- Seals a plastic cover on a cast joint housing against dust and splashes, IP54.
- Datum: the housing's axis. The sealing plane slopes 18° from square to it.
- Housing rim: a cylinder wall cut by that plane, 75.5 mm outside radius and at most 72.2 mm inside radius, measured square to the axis.
- The cover's foot bears from 73.3 mm radius or less out to 75.1 mm, where a skirt begins.
- Cover and rim stop 1.35 mm apart, set by screw posts elsewhere.
- The cover comes off for repairs, and the seal must work again or be cheap to replace.
- Quantity: 10,000 a year.

The gap is fixed at 1.35 mm and the cast rim and moulded cover are not perfectly flat, so the seal must be soft and take up height. I choose closed-cell foam with adhesive on one face, 2 mm thick in all. It is squeezed by 0.65 mm, about a third, without pushing hard on the cover.

A round wall cut at 18° has an elliptical rim, so a circular ring would run off it. The outer half axes are 74.8 and 74.8 / cos 18° = 78.65 mm. The inner ones are 72.3 and 76.0 mm. Seen along the housing's axis, the ring fills 72.3 to 74.8 mm radius at half its height. Its edges are square to the slope, so its squeezed faces lie up to 0.675 × sin 18° = 0.2 mm to either side of that. It overhangs the rim's inner edge by 0.1 mm at most, clears the skirt by 0.3 mm at half height and by 0.1 mm at the closest, and lies at least 1.3 mm wide under the foot. A light touch on the skirt does no harm, because the foam gives.

The part is flat with a constant thickness, so a steel-rule die cuts it from sheet in one stroke. It needs no screw holes, because the screws stand inside it.

The adhesive is there because nothing else holds this limp ring, 2.5 mm wide, while the cover goes on: laid loose on the sloping rim, it can slip inward off it. The ring is stuck under the cover's foot, just inside the skirt, before the cover goes on, and comes off and goes back with the cover.

The model, in CadQuery:

```python
"""Cap gasket large, lying flat on z = 0 round the origin. Its z is square to the sealing plane, 18° from the housing's axis, and its x runs along the slope."""

import math
import cadquery as cq

GASKET = 2  # closed-cell foam, with the adhesive on the face toward the cap
SKIRT_IN = 0.4

d = 151
r = d / 2
rim_slant = 18


def gasket_axes():
    """Half axes of the gasket's outer and inner edge on the slanted rim."""
    return [(edge / math.cos(math.radians(rim_slant)), edge) for edge in (r - SKIRT_IN - 0.3, r - 3.2)]


outer, inner = gasket_axes()
result = cq.Workplane("XY").ellipse(*outer).ellipse(*inner).extrude(GASKET)
```
